- Column that lifts a wafer robot's arm out of its base, and the way for the arm's cables.
- Datum: tube axis, z 0 on the carriage's top face.
- Below: the carriage, with a spigot 105.8 mm across and 3 high, and clearance holes for eight M5 on a 117 mm circle, the first on the x axis.
- Above: a cap at z 513, with a spigot 105.96 across and 3 high, and clearance holes for eight M4 on the same circle, the first at 22.5°.
- It rises through a 131 mm hole in a deck at up to 400 mm/s without touching. A fan draws air in through the gap, which should be narrow.
- Inside: a cable bundle 14 mm thick that twists with the arm.
- Load: 55 N m of bending from the stretched arm. The wafer lies 1,230 mm out, and the tube's bending may move it by 0.1 mm at most.
- Clean room, wiped with alcohol; 400 a year.

Stiffness decides here, not strength. With 128 mm outside and 105 mm inside, the second moment of area is 7.2 million mm⁴. The wafer then moves by 55,000 x 513 / (69,000 x 7.2 million) x 1,230 = 0.07 mm.

The outside diameter leaves 1.5 mm all round in the deck's hole. The wall also has to hold the flange screws: at the ends it is 11 mm thick, so an M5 thread on the 117 mm circle keeps 3 mm of metal on either side. Both sets of threads are 12 mm deep.

I turn it from extruded 6061-T6 tube. The bore stays as extruded, since only cables pass through it. Just 5 mm at each end are bored to 106 mm for the spigots. These are 3 mm high, so the end faces meet first and set the tube square.

Black anodising gives the part that rises out of the deck a hard surface that can be wiped.

CAD program (CadQuery, mm):

```python
"""Lift tube. The bore stays as extruded, but for a seat at each end."""

import cadquery as cq

PITCH = {2: 0.4, 2.5: 0.45, 3: 0.5, 4: 0.7, 5: 0.8, 6: 1, 8: 1.25, 10: 1.5}
LEAD_IN = 0.5

CARRIAGE_Z = (99, 139)
TUBE_D = 128
TUBE_BORE = 105
TUBE_SEAT = 106
TUBE_TOP = 652
SPIGOT = 3


def tap(body, end, start, size, depth):
    """Blind threads, with the core drilled three pitches deeper."""
    radius = (TUBE_D + TUBE_SEAT) / 4
    for diameter, deep in ((size, depth), (size - PITCH[size], depth + 3 * PITCH[size])):
        body = body.faces(end).workplane().polarArray(radius, start, 360, 8).hole(diameter, deep)
    return body


length = TUBE_TOP - CARRIAGE_Z[1]
part = (
    cq.Workplane("XY")
    .circle(TUBE_D / 2)
    .circle(TUBE_BORE / 2)
    .extrude(length)
    .faces("<Z").workplane().hole(TUBE_SEAT, SPIGOT + 2)
    .faces(">Z").workplane().hole(TUBE_SEAT, SPIGOT + 2)
    .faces("<Z or >Z").edges().chamfer(LEAD_IN)
)
part = tap(part, "<Z", 0, 5, 12)
part = tap(part, ">Z", 22.5, 4, 12)

result = part
```
